The lid of this wooden blanket chest is also a seat. Datum: the middle of the chest's rear outer face, y forward. The body is 768 × 385 mm outside, 732 mm between its ends, and carries the lid on its rim.

Screws from above reach 14 mm in:
- two hinge straps, x = ±272, y = 25, 49 and 162
- a hasp, x = ±7, y = 385

Screws from below reach up to 14 mm in:
- two cross battens, x = ±272, y = 62.5, 192.5 and 322.5
- two spring brackets, x = ±350, y = 233 and 277

The hinge axis is at y = 2.25, 4.25 mm above the lid. Round it sits a fixed knuckle 12 mm wide and 4.25 mm in radius at each strap. Nothing may pass behind y = 0, or ahead of y = 404, where the hasp hangs. Fingers lift the front edge. An adult sits on it: 1,000 N. Bedroom humidity changes the wood's moisture by 4 points a year. Make 600 a year.

The seat load sets the thickness. In 18 mm edge-glued pine with the grain lengthwise, and only the ends bearing, 1,000 N over 732 mm gives 8.5 MPa, which is low for pine.

The lid is 800 × 400 mm. It overhangs the front and ends by 16 mm, which gives fingers a hold, and stops 1 mm short of the rear face. Across the grain it moves about 4 mm a year. It lies loose on the rim, so only its fittings have to allow for that.

The fixed hinge knuckles would just touch the top, so a 14 mm cutter sinks a relief 1 mm deep under each, at the rear edge. All pilots are 2.5 mm wide and 15 mm deep, which leaves 3 mm of wood, so none breaks through. Every edge is eased to 2 mm for hands and legs. The panel is sized and drilled on a router, then varnished.

The part in OpenSCAD (millimetres):

```openscad
// Lid. Here y runs back from its front edge, which lies at the brief's y = 401, and z = 0 is its top.

$fn = 96;
eps = 0.01;

LID_L = 800;
LID_D = 400;
PANEL = 18;
OVERHANG = 16;  // at the front and the ends
LID_GAP = 1;  // the lid ends short of the back's face, clear of the hinge leaves
EASE = 2;  // radius of the exposed edges
BODY_L = LID_L - 2 * OVERHANG;
BODY_D = LID_D - OVERHANG + LID_GAP;
INNER_L = BODY_L - 2 * PANEL;
BATTEN_W = 40;
PILOT_D = 2.5;
PILOT_DEEP = 15;
RECESS_D = 14;  // for the fixed knuckles
BATTEN_SCREWS = [for (x = [0, -130, 130]) [x, BATTEN_W / 2]];
SHEET = 2;
BEND_R = 2;
PIN_D = 4;
BORE_R = PIN_D / 2 + 0.25;  // with room for the powder coat
KNUCKLE_R = BORE_R + SHEET;
HINGE_XS = [-272, 272];
HINGE_Y = LID_D + LID_GAP - BORE_R;  // on the lid, y runs from its front edge
STRAP_SCREWS = [23, 47, 160];
RELIEF_DEEP = 1;
RELIEFS = [for (x = HINGE_XS) [x, HINGE_Y]];  // under the fixed knuckles
HASP_Y = -8;  // its pin, ahead of the lid; the tongue hangs behind the pin
HASP_SCREWS = [for (x = [-7, 7]) [x, -24]];
BALL_H = 11;
BALL_OFF = 17;  // a ball's middle from the end wall
EAR_H = 18;  // and from the lid
LID_BALL = [253, KNUCKLE_R + PANEL + EAR_H];
FLANGE_OUT = 8;
FLANGE_XS = [-22, 22];
SCREW_OFF = BALL_OFF - BALL_H + BEND_R + FLANGE_OUT;
STRAP_PILOTS = [for (x = HINGE_XS, s = STRAP_SCREWS) [x, HINGE_Y - s]];
HASP_PILOTS = [for (p = HASP_SCREWS) [p[0], HASP_Y - p[1]]];
LID_TOP_PILOTS = concat(STRAP_PILOTS, HASP_PILOTS);
LID_BATTEN_PILOTS = [for (x = HINGE_XS, p = BATTEN_SCREWS) [x, OVERHANG + BODY_D / 2 + p[0]]];
LID_STAY_PILOTS = [
    for (s = [1, -1], y = FLANGE_XS)
        [s * (INNER_L / 2 - SCREW_OFF), HINGE_Y - LID_BALL[0] + y]
];

// A ball with vertices at its poles, so that the panel keeps its full thickness.
module corner(r) {
    rotate_extrude()
        intersection() {
            circle(r);
            translate([0, -r]) square([r, 2 * r]);
        }
}

module panel() {
    hull()
        for (x = [EASE - LID_L / 2, LID_L / 2 - EASE],
             y = [EASE, LID_D - EASE],
             z = [EASE - PANEL, -EASE])
            translate([x, y, z]) corner(EASE);
}

module top_holes(points, d, deep) {
    for (p = points)
        translate([p[0], p[1], -deep]) cylinder(d = d, h = deep + eps);
}

module underside_holes(points, d, deep) {
    for (p = points)
        translate([p[0], p[1], -PANEL - eps]) cylinder(d = d, h = deep + eps);
}

module lid() {
    difference() {
        panel();
        top_holes(LID_TOP_PILOTS, PILOT_D, PILOT_DEEP);
        underside_holes(concat(LID_BATTEN_PILOTS, LID_STAY_PILOTS), PILOT_D, PILOT_DEEP);
        top_holes(RELIEFS, RECESS_D, RELIEF_DEEP);
    }
}

lid();
```
